The shaft holds the rotor of a drone's lift motor on its bearings. Heights are from the underside of the lower bearing.

- Bearing inner rings, 15 mm bore: 0 to 9 and 36 to 45 mm, with a loose spacer between.
- Rotor bell: 16 mm bore from 45 to 54, then a 20.2 mm recess to its top face at 57. The bell's underside rests on the upper ring.
- The propeller hub sits on that top face. Its 20 mm bore, 2.3 mm deep, is to be centred.
- Lift: 330 N upward on the bell. Drive torque goes from bell to hub by other screws.
- 3,450 rpm at most, in wet, corrosive mist.
- The rotor must come off for a bearing change.
- 1,600 a year.

The bell pulls upward, so the shaft needs a head above it and a stop below the lower bearing. The head is 19.96 mm across and 5 mm high. It fills the bell's recess and stands 2 mm above it, where it also centres the propeller hub.

Below, an M6 thread 13 mm deep takes a screw with a large washer. The shaft ends 0.2 mm inside the bearing's face, so the washer clamps bell, rings and spacer in one stack instead of bottoming on the shaft. With that screw out, the shaft is pressed upward out of the lower ring, and the rotor comes off with the upper bearing on it.

The journal is 15.004 mm, a light press fit in the rings, 0.004 to 0.012 mm tight. The bell's seat is 16.03 mm, pressed 0.03 mm tight. A short taper between them leads the seat into the bell.

A grinding wheel leaves a radius where the seat meets the head. In a plain corner, a radius of 0.2 mm would hold the head up to 0.2 mm off the bell's sharp-edged bore. So the seat has an undercut right under the head: 2 mm wide and 0.3 mm deep, with root radii of 0.2 mm. These end at 15.83 mm across, inside the bell's 16 mm bore, and the undercut's floor, 15.43 mm across, is still thicker than the journal. The seat grips the bell over the 5.5 mm below the undercut.

It is turned from 420 stainless, hardened and ground, so the fits survive repeated bearing changes. The steel stands fresh water, but chlorides in the mist can pit it: its bare faces are to be greased at assembly, and looked over at each bearing change.

The model, in CadQuery:

```python
"""Motor shaft. The underside of the lower bearing is at z = 45."""

import cadquery as cq

PITCH = {2.5: 0.45, 3: 0.5, 4: 0.7, 5: 0.8, 6: 1, 8: 1.25}
STATOR_Z = (70, 90)
BEARING = (15, 32, 9)
BEARING_Z = (45, 81)
SHAFT_SEAT = 16
SHAFT_HEAD = 20
SHAFT_HEAD_Z = (99, 104)
UNDERCUT = (2, 0.3, 0.2)  # in the seat, right under the head, for the grinding wheel: width, depth, root radii


def turned(profile):
    """A profile of (radius, z) revolved about z."""
    return cq.Workplane("XZ").polyline(profile).close().revolve(360, (0, 0, 0), (0, 1, 0))


def tapped(body, face, size, depth):
    """Blind threads, with the tap drill's run-out under them."""
    body = body.faces(face).workplane(origin=(0, 0, 0)).hole(size, depth)
    drill = round(size - PITCH[size], 2)
    return body.faces(face).workplane(origin=(0, 0, 0)).hole(drill, depth + 2 * PITCH[size])


SHAFT_END, SHAFT_RADII = BEARING_Z[0] + 0.2, (BEARING[0] / 2 + 0.002, SHAFT_SEAT / 2 + 0.015, SHAFT_HEAD / 2 - 0.02)

r, seat, head = SHAFT_RADII
wide, deep, corner = UNDERCUT
root = seat - deep
shaft = turned([
    (0, SHAFT_END), (r - 0.5, SHAFT_END), (r, SHAFT_END + 0.5),
    (r, STATOR_Z[1] + 0.3), (seat, STATOR_Z[1] + 1.5),
    (seat, SHAFT_HEAD_Z[0] - wide), (root, SHAFT_HEAD_Z[0] - wide),
    (root, SHAFT_HEAD_Z[0]), (head, SHAFT_HEAD_Z[0]),
    (head, SHAFT_HEAD_Z[1] - 0.5), (head - 0.5, SHAFT_HEAD_Z[1]), (0, SHAFT_HEAD_Z[1]),
])
shaft = shaft.edges("%CIRCLE").filter(lambda e: abs(e.radius() - root) < 0.01).fillet(corner)
shaft = tapped(shaft, "<Z", 6, 13)

result = shaft
```
